So that its roller can follow an uneven floor, a cleaning robot's roller deck rocks sideways on a lengthwise pin. This part joins that pin to the lift above. Datum: the pin's axis at mid-length; x along it, y across, z up.

- Pin: steel, 7.95 mm diameter, held in two lugs whose inner faces are 50.6 mm apart.
- Lift carrier: flat underside at z = 10, 4 mm thick, with two M6 × 20 screws from above at y = ±34.
- The deck's flat base lies at z = −12.5 and reaches y = ±52.
- Rocking: 3° each way, then a firm stop against that base.
- Load: 85 N lifting the deck, 470 N if the lift jams.
- No lubrication, as the place is full of dust.
- 300 a year.

A dry, dusty joint that only rocks suits acetal on a steel pin, so the block is its own bearing. I saw it from flat bar, mill it to 50 × 96 × 20 mm, then ream one 8 mm hole and tap two M6 holes. The milling is needed because acetal bar comes over size: 1 mm more width would not go between the lugs, and 1 mm more under the pin would stop the rocking at 1.8°.

The pin bears over the full 50 mm. Even a jammed lift gives only 470 / (8 × 50) = 1.2 MPa. At 50 mm the block also fills the space between the lugs with 0.3 mm each side, so the deck cannot wander fore and aft.

The length makes the stop. The underside is 2.5 mm above the deck's base, and at 48 mm from the axis an end drops 48 × sin 3° = 2.5 mm. It therefore lands on the base at 3°, with no extra part.

The M6 threads run right through. Each screw engages 16 mm, which suits a thread in plastic.

CAD program (FreeCAD, mm):

```python
"""Pivot block."""

import FreeCAD as App
import Part
from FreeCAD import Vector

SIDES = (-1, 1)  # left, right
UP = Vector(0, 0, 1)
AFT = Vector(1, 0, 0)


def place(point, way=UP):
    """A place at the point, with its z axis along the way."""
    return App.Placement(point, App.Rotation(UP, way))


ROLLER_X = 72
HOOD_TOP = 110
PIN_D = 8
LUG_T = 3
BLOCK_L = 96
BLOCK_W = 50
BLOCK_H = 20
TILT_GAP = 2.5
TILT_Z = HOOD_TOP + LUG_T + TILT_GAP + BLOCK_H / 2
CARRIER_Z = TILT_Z + BLOCK_H / 2
CARRIER_T = 4
BLOCK_SCREWS = [place(Vector(ROLLER_X, s * 34, CARRIER_Z + CARRIER_T)) for s in SIDES]


def holes(shape, places, d, reach=20):
    """A hole along each place's z axis, reaching so far to either side of it."""
    for p in places:
        hole = Part.makeCylinder(d / 2, 2 * reach, Vector(0, 0, -reach))
        shape = shape.cut(hole.transformed(p.toMatrix()))
    return shape


BLOCK_HOLES = [place(Vector(0, p.Base.y, 0)) for p in BLOCK_SCREWS]

block = Part.makeBox(BLOCK_W, BLOCK_L, BLOCK_H, Vector(-BLOCK_W / 2, -BLOCK_L / 2, -BLOCK_H / 2))
block = holes(block, [place(Vector(0, 0, 0), AFT)], PIN_D, BLOCK_W)
block = holes(block, BLOCK_HOLES, 6)

result = block
Part.show(result)
```
